This is the pressure housing and mounting frame of a guided air cylinder, 4,000 a year, at 1.0 MPa and up to 60 °C; positions run forward from its rear face and outward from the piston axis, 26 mm above the underside. A 32 mm piston works between a rear cover (33.9 mm disc at 3.5 to 7.4 mm, edge-sealed by a 1.2 mm O-ring) and a front collar (33.9 mm flange at 56 to 59 mm, sealed in the bore by its own O-ring at 52.8 to 54.8 mm), each kept in by a size 34 internal ring, while 24 mm bushes, 45 mm long, reach from 17 to 62 mm at 40 mm either side for 20 mm rods that emerge behind, and a plate stops at 70.5 mm. It takes M8 screws behind (80 x 38 mm, 20 mm deep) and below (38 x 24 mm, centred at 30 mm, 12 mm deep), R 1/8 fittings on top feeding the bore at 9 and 50.5 mm, and switches for slots 7.2 mm wide, 5 mm deep, with 5.2 mm mouths.

Everything except the bores, threads and ports runs straight along the stroke, so I extrude 6063-T6 and saw it to 62.5 mm. A year's bodies use 250 m of profile, enough for a die that also forms the switch slots, T-slots and underside reliefs.

The bore is extruded at 30 mm, then bored and honed to 32.05 mm before hard anodising. Each end opens to a 34 mm seat, so the piston seal passes the front ring groove freely. The guide holes stay at 22 mm behind and open to 24 mm for 45.5 mm from the front, which leaves a 1 mm shoulder for each bush.

The rear gasket groove is 0.9 mm deep. A deeper one would thin the 0.9 mm wall left toward the rear port. From each port a 2 mm hole, set 3 mm nearer the middle, drops into the bore. The underside threads stand in solid pads between the reliefs.

The model, in FreeCAD:

```python
"""Body. Origin on the bore's axis in the rear face."""

import math
import FreeCAD as App
import Part
from FreeCAD import Vector

BORE = 32
BORE_CUT = BORE + 0.05  # honed; anodising brings it to the middle of H9
STROKE = 25  # +1.5/0
BODY_W = 114
BODY_H = 51
BODY_L = 37.5 + STROKE
AXIS_Z = 26  # the three rods above the mounting face
GUIDE_PITCH = 80
LEAD = 0.5  # lead-in chamfers
M8 = 8
M8_PITCH = 1.25
M8_CORE = 6.8
THREAD_MOUTH = 0.2  # chamfer beyond the major diameter
DRILL_PAST = 4  # a tap drill's full diameter beyond the thread
BOTTOMING_LEAD = 1.5
DRILL_ANGLE = 118
TOP = BODY_H - AXIS_Z
BOTTOM = -AXIS_Z
CORNER = 1.5
DIE_R = 0.4  # every corner of the extrusion
TEE_X = 49.25  # T-slots for M3 nuts
TEE_MOUTH, TEE_LIP, TEE_W, TEE_H = 3.5, 2.5, 6, 3
RIB_X = 36.5  # inner edge of the ribs over the guide rods
FLAT_X = -24.5  # left edge of the port flat
CHANNEL_DEPTH = 5  # channel between the left rib and the port flat
CHANNEL_FLOOR = (-33.5, -26.2)
SHELF_Z, SHELF_X = 14, 28  # floor of the recess beside the switch grooves
KNEE = (31.8, 16.5)  # crease in the right rib's flank
SWITCH_ANGLE = 40  # the sloping face with the two switch grooves
SWITCH_FACE = 25  # from the bore's axis
SWITCH_PITCH, SWITCH_DEPTH, SWITCH_W, SWITCH_MOUTH, SWITCH_LIP = 9.6, 5, 7.2, 5.2, 1.5
RELIEF_X, RELIEF_DEPTH, RELIEF_MOUTH, RELIEF_FLOOR = 30, 11, 9, 5  # channels in the underside
BELLY_W, BELLY_DEPTH = 24, 5  # relief under the bore
RAW_BORE = 30  # as extruded
GUIDE_HOLE = 22  # as extruded
SEAT_D = 34  # for internal retaining rings JIS B 2804 size 34
RING_EDGE, RING_GROOVE_D, RING_GROOVE_W, RING_T = 2, 35.7, 1.65, 1.5
END_PLAY = 0.2  # a cover between its ring and its step
COVER_T = 3.9  # head cover
FLANGE_T = 3  # the collar's flange
COVER_Y = RING_EDGE + RING_T
REAR_SEAT_L = COVER_Y + COVER_T + END_PLAY
FRONT_SEAT_L = COVER_Y + FLANGE_T + END_PLAY
SEAL_LEAD_ANGLE = 30  # wherever a seal is pushed over an edge
SEAL_LEAD_L = LEAD / math.tan(math.radians(SEAL_LEAD_ANGLE))
REAR_GLAND_DEPTH = 0.9
REAR_GLAND_W = 1.6
REAR_GLAND_Y = 4.6
PORT_X = -15
PORT_Y = (9, BODY_L - 12)
PORT_D, PORT_PITCH, PORT_CORE, PORT_MOUTH = 9.728, 0.907, 8.6, 10.8
PORT_FULL_L = 7.4  # full thread for the longest fitting: 4.9 by hand and 2.5 by spanner
PORT_THREAD_L = PORT_FULL_L + BOTTOMING_LEAD * PORT_PITCH
PORT_DEPTH = 10.2
FEED_D, FEED_X = 2, -12
FEED_DEPTH = 17.5  # through to the bore
MARK_DEPTH = 0.3  # centre mark in the port's floor
REAR_HOLES, REAR_THREAD_L = (GUIDE_PITCH, 38), 20
FOOT_HOLES, FOOT_Y, FOOT_THREAD_L = (38, 24), 30, 12
MOUNT_TAP_PAST = BOTTOMING_LEAD * M8_PITCH  # the bottoming tap's tip beyond the full thread
BUSH_OD, BUSH_L, BUSH_SUNK = 24, 45, 0.5
BUSH_SEAT_L = BUSH_L + BUSH_SUNK
FORWARD, BACKWARD, DOWN = Vector(0, 1, 0), Vector(0, -1, 0), Vector(0, 0, -1)


def point_length(d):
    """Length of a twist drill's point."""
    return d / 2 / math.tan(math.radians(DRILL_ANGLE / 2))


def tapped_hole(d, core, thread_l, depth, mouth=None):
    """What a spot, a tap drill and a tap take away, down from z = 0."""
    mouth = mouth or d + 2 * THREAD_MOUTH
    spot_l = (mouth - d) / 2
    spot = Part.makeCone(mouth / 2, d / 2, spot_l, Vector(0, 0, 0), DOWN)
    thread = Part.makeCylinder(d / 2, thread_l - spot_l, Vector(0, 0, -spot_l), DOWN)
    drill = Part.makeCylinder(core / 2, depth - thread_l, Vector(0, 0, -thread_l), DOWN)
    point = Part.makeCone(core / 2, 0, point_length(core), Vector(0, 0, -depth), DOWN)
    return spot.multiFuse([thread, drill, point]).removeSplitter()


def mark_depth():
    """From the port face to the rim at the foot of a port's centre mark."""
    return PORT_DEPTH + point_length(PORT_CORE - FEED_D) + MARK_DEPTH


def switch_face_x(z):
    """Where the sloping face with the switch grooves passes height z."""
    slope = math.radians(SWITCH_ANGLE)
    return (SWITCH_FACE - z * math.cos(slope)) / math.sin(slope)


def prism(*points):
    """A polygon of (x, z) points over the body's length."""
    corners = [Vector(x, 0, z) for x, z in points]
    return Part.Face(Part.makePolygon(corners + corners[:1])).extrude(Vector(0, BODY_L, 0))


def bar(x, z, w, h):
    """A rectangle over the body's length, centred on x and standing on z."""
    return Part.makeBox(w, BODY_L, h, Vector(x - w / 2, 0, z))


def trapezoid(x, w, floor, depth):
    """A channel in the underside, centred on x."""
    return prism((x - w / 2, BOTTOM), (x + w / 2, BOTTOM), (x + floor / 2, BOTTOM + depth), (x - floor / 2, BOTTOM + depth))


def extrusion():
    """The extrusion, about the bore's axis."""
    side_x = BODY_W / 2
    block = prism((-side_x + CORNER, BOTTOM), (side_x - CORNER, BOTTOM), (side_x, BOTTOM + CORNER), (side_x, TOP - CORNER),
                  (side_x - CORNER, TOP), (-side_x + CORNER, TOP), (-side_x, TOP - CORNER), (-side_x, BOTTOM + CORNER))
    cuts = []
    # T-slots along the four corners
    for x in (-TEE_X, TEE_X):
        cuts.append(bar(x, TOP - TEE_LIP, TEE_MOUTH, TEE_LIP))
        cuts.append(bar(x, TOP - TEE_LIP - TEE_H, TEE_W, TEE_H))
        cuts.append(bar(x, BOTTOM, TEE_MOUTH, TEE_LIP))
        cuts.append(bar(x, BOTTOM + TEE_LIP, TEE_W, TEE_H))
    # channel left of the port flat, and the wide recess right of it
    cuts.append(prism((-RIB_X, TOP), *[(x, TOP - CHANNEL_DEPTH) for x in CHANNEL_FLOOR], (FLAT_X, TOP)))
    cuts.append(prism((switch_face_x(TOP), TOP), (switch_face_x(SHELF_Z), SHELF_Z), (SHELF_X, SHELF_Z), KNEE, (RIB_X, TOP)))
    # switch grooves
    for x in (-SWITCH_PITCH / 2, SWITCH_PITCH / 2):
        for w, h in ((SWITCH_W, SWITCH_DEPTH - SWITCH_LIP), (SWITCH_MOUTH, SWITCH_DEPTH + SWITCH_LIP)):
            groove = bar(x, SWITCH_FACE - SWITCH_DEPTH, w, h)
            groove.rotate(Vector(0, 0, 0), Vector(0, 1, 0), SWITCH_ANGLE)
            cuts.append(groove)
    # reliefs that leave two mounting pads and two ribs underneath
    for x in (-RELIEF_X, RELIEF_X):
        cuts.append(trapezoid(x, RELIEF_MOUTH, RELIEF_FLOOR, RELIEF_DEPTH))
    belly_floor = BELLY_W - 2 * BELLY_DEPTH / math.tan(math.radians(60))
    cuts.append(trapezoid(0, BELLY_W, belly_floor, BELLY_DEPTH))
    for tool in cuts:
        block = block.cut(tool)
    block = block.removeSplitter()
    block = block.makeFillet(DIE_R, [e for e in block.Edges if e.BoundBox.YLength > BODY_L / 2])
    block = block.cut(Part.makeCylinder(RAW_BORE / 2, BODY_L, Vector(0, 0, 0), FORWARD))
    for x in (-GUIDE_PITCH / 2, GUIDE_PITCH / 2):
        block = block.cut(Part.makeCylinder(GUIDE_HOLE / 2, BODY_L, Vector(x, 0, 0), FORWARD))
    return block


rear = Vector(0, 0, 0)
front = Vector(0, BODY_L, 0)
rear_thread = tapped_hole(M8, M8_CORE, REAR_THREAD_L + MOUNT_TAP_PAST, REAR_THREAD_L + DRILL_PAST)
rear_thread.rotate(Vector(0, 0, 0), Vector(1, 0, 0), 90)
foot_thread = tapped_hole(M8, M8_CORE, FOOT_THREAD_L + MOUNT_TAP_PAST, FOOT_THREAD_L + DRILL_PAST)
foot_thread.rotate(Vector(0, 0, 0), Vector(1, 0, 0), 180)
port = tapped_hole(PORT_D, PORT_CORE, PORT_THREAD_L, PORT_DEPTH, PORT_MOUTH)
tools = []

# bore, with a cover seat and a ring groove at each end
tools.append(Part.makeCylinder(BORE_CUT / 2, BODY_L, rear, FORWARD))
for face, inward, seat_l in ((rear, FORWARD, REAR_SEAT_L), (front, BACKWARD, FRONT_SEAT_L)):
    tools.append(Part.makeCylinder(SEAT_D / 2, seat_l, face, inward))
    tools.append(Part.makeCone(SEAT_D / 2 + LEAD, SEAT_D / 2, LEAD, face, inward))
    tools.append(Part.makeCylinder(RING_GROOVE_D / 2, RING_GROOVE_W, face + inward * RING_EDGE, inward))
tools.append(Part.makeCylinder(SEAT_D / 2 + REAR_GLAND_DEPTH, REAR_GLAND_W, Vector(0, REAR_GLAND_Y, 0), FORWARD))
tools.append(Part.makeCone(BORE_CUT / 2 + LEAD, BORE_CUT / 2, SEAL_LEAD_L, Vector(0, BODY_L - FRONT_SEAT_L, 0), BACKWARD))

# bush seats
for x in (-GUIDE_PITCH / 2, GUIDE_PITCH / 2):
    tools.append(Part.makeCylinder(BUSH_OD / 2, BUSH_SEAT_L, Vector(x, BODY_L, 0), BACKWARD))
    tools.append(Part.makeCone(BUSH_OD / 2 + LEAD, BUSH_OD / 2, LEAD, Vector(x, BODY_L, 0), BACKWARD))

# mounting threads
for x in (-GUIDE_PITCH / 2, GUIDE_PITCH / 2):
    tools.append(Part.makeCone(GUIDE_HOLE / 2 + LEAD, GUIDE_HOLE / 2, LEAD, Vector(x, 0, 0), FORWARD))
for i in (-0.5, 0.5):
    for j in (-0.5, 0.5):
        tools.append(rear_thread.translated(Vector(i * REAR_HOLES[0], 0, j * REAR_HOLES[1])))
        tools.append(foot_thread.translated(Vector(i * FOOT_HOLES[0], FOOT_Y + j * FOOT_HOLES[1], BOTTOM)))

# ports, each with a centre mark and a feed hole down to the bore
mark = mark_depth()
for y in PORT_Y:
    tools.append(port.translated(Vector(PORT_X, y, TOP)))
    tools.append(Part.makeCylinder(FEED_D / 2, mark, Vector(PORT_X, y, TOP), DOWN))
    tools.append(Part.makeCone(FEED_D / 2, 0, point_length(FEED_D), Vector(PORT_X, y, TOP - mark), DOWN))
    tools.append(Part.makeCylinder(FEED_D / 2, FEED_DEPTH, Vector(FEED_X, y, TOP), DOWN))

body = extrusion()
for tool in tools:
    body = body.cut(tool)

result = body.removeSplitter()
Part.show(result)
```
